This gear turns a toy car's drive axle, and it must protect the gearbox when a child holds the wheels.

- Axle: smooth 2 mm steel, 1.985 to 2.014 mm.
- Driven by a 10-tooth pinion, module 0.5, 20°, profile shift 0.25, at 8.2 mm centres. Reduction 2.2:1.
- Measured from the gearbox wall, the pinion's teeth run from 2.7 to 16.7 mm. The gear may not touch the wall.
- Another gear, 4.6 mm in tip radius, slides past on a shaft 12.2 mm away.
- It must carry 0.025 N m, at which the car's wheels spin, without slipping on the axle.
- Above 0.11 N m it must slip, since the teeth of the train are good for about 20 N. Slipping must do no harm.
- 10,000 a year; dry, indoors.

The 2.2:1 reduction gives 22 teeth. With a 3 mm face, set 4.5 to 7.5 mm from the wall, the teeth lie wholly within the pinion's length. The collar points to the wall and ends 2 mm short of it. The gear's 6.1 mm tip radius clears the sliding gear by 1.5 mm.

The harder task is a grip with an upper limit. A full-length press fit would hold too well. I let the gear grip only on 1.5 mm of its length, inside a collar of 3.7 mm outside diameter that stands 2.5 mm out from the teeth. The wall there is 0.9 mm, and it yields before the pressure can climb: I expect 28 to 40 MPa over the range of fits. With a friction of 0.2 to 0.3, the slip torque is friction × pressure × π × 2 × 1.5 × 1 mm, or 0.05 to 0.11 N m. When new, that is at least twice what the wheels need, and at most about 20 N at the teeth. But acetal relaxes under a lasting strain, and within a year about half the pressure is gone. The weakest fit then slips at 0.2 × 14 × 9.4 N mm, or 0.026 N m: just what the wheels need, with no margin. So the slip torque must also be measured on gears that have aged on their axles, before the mould's core pins are finished. If it falls short, a longer seat is no remedy, since the tightest new gears already reach 0.11 N m. Instead the bores, allowed from 1.865 to 1.935 mm, must be kept to 1.9 mm at most: the weakest interference then grows from 0.05 to 0.085 mm, and the strongest stays as it is.

The seat is 1.9 mm. Elsewhere the bore opens to 2.05 mm or more and only guides the axle. Acetal, moulded, gives the teeth and the slipping seat in one piece.

The model, in CadQuery:

```python
"""Axle gear. z = 0 is the toothed end, 7.5 mm from the gearbox wall; z and the collar point towards the wall."""

import math
import cadquery as cq

TIGHT_BORE = 1.9
GUIDE_BORE = 2.05  # beside the seat, in hubs that grip on part of their length
LEAD_IN = 0.3
DRAFT = 0.6
EDGE_R = 0.3
MODULE = 0.5
PRESSURE_ANGLE = 20
THINNING = 0.04  # of each tooth, for backlash
AXLE_GEAR = (22, 0.15)
AXLE_GEAR_FACE = 3
COLLAR_D, COLLAR_L = 3.7, 2.5
SEAT_L = 1.5
SEAT_Z = AXLE_GEAR_FACE + COLLAR_L - LEAD_IN - SEAT_L


def towards(point, length, angle):
    return point[0] + length * math.cos(math.radians(angle)), point[1] + length * math.sin(math.radians(angle))


def rise(height, angle=DRAFT):
    return height * math.tan(math.radians(angle))


def tip_radius(gear):
    teeth, shift = gear
    return MODULE * (teeth / 2 + 1 + shift)


def gear_outline(gear, turn=0, inset=0):
    """Involute spur teeth with full round roots, the first one at the angle turn; inset is taken off all round."""
    teeth, shift = gear
    pitch, alpha = MODULE * teeth / 2, math.radians(PRESSURE_ANGLE)
    base, tip = pitch * math.cos(alpha), tip_radius(gear) - inset
    root = tip - 2.25 * MODULE
    thickness = MODULE * (math.pi / 2 + 2 * shift * math.tan(alpha)) - THINNING - 2 * inset / math.cos(alpha)

    def half_angle(radius):
        roll = math.acos(min(base / radius, 1))
        return math.degrees(thickness / (2 * pitch) + math.tan(alpha) - alpha - math.tan(roll) + roll)

    radii = [base + (tip - base) * (k / 4) ** 1.5 for k in range(5)]
    step = 360 / teeth
    outline = cq.Workplane("XY").moveTo(*towards((0, 0), base, turn - half_angle(base)))
    for k in range(teeth):
        middle = turn + k * step
        rising = [towards((0, 0), r, middle - half_angle(r)) for r in radii]
        falling = [towards((0, 0), r, middle + half_angle(r)) for r in reversed(radii)]
        outline = (
            outline.spline(rising[1:], includeCurrent=True)
            .threePointArc(towards((0, 0), tip, middle), falling[0])
            .spline(falling[1:], includeCurrent=True)
            .threePointArc(
                towards((0, 0), root, middle + step / 2),
                towards((0, 0), base, middle + step - half_angle(base)),
            )
        )
    return outline.close()


def seat_bore(d, start, end, length):
    """A bore from z = 0 to length that grips only from start to end, and opens out to guide the shaft on either side, to subtract."""
    r, guide = d / 2, GUIDE_BORE / 2

    def mouth(run):
        wide = guide + rise(run - 2 * LEAD_IN)
        return [(r, 0), (guide, LEAD_IN), (wide, run - LEAD_IN), (wide + LEAD_IN, run)] if run > 2 * LEAD_IN else [(r, 0), (r + LEAD_IN, run)]

    profile = [
        (0, 0),
        *[(x, start - z) for x, z in reversed(mouth(start))],
        *[(x, end + z) for x, z in mouth(length - end)],
        (0, length),
    ]
    return cq.Workplane("XZ").polyline(profile).close().revolve(360, (0, 0, 0), (0, 1, 0))


end = AXLE_GEAR_FACE + COLLAR_L
collar = cq.Workplane("XY").circle(COLLAR_D / 2).extrude(end)
result = (
    gear_outline(AXLE_GEAR)
    .extrude(AXLE_GEAR_FACE)
    .union(collar)
    .edges(
        cq.selectors.BoxSelector(
            (-COLLAR_D, -COLLAR_D, AXLE_GEAR_FACE - 0.1),
            (COLLAR_D, COLLAR_D, AXLE_GEAR_FACE + 0.1),
            boundingbox=True,
        )
    )
    .fillet(EDGE_R)
    .cut(seat_bore(TIGHT_BORE, SEAT_Z, SEAT_Z + SEAT_L, end))
)
```
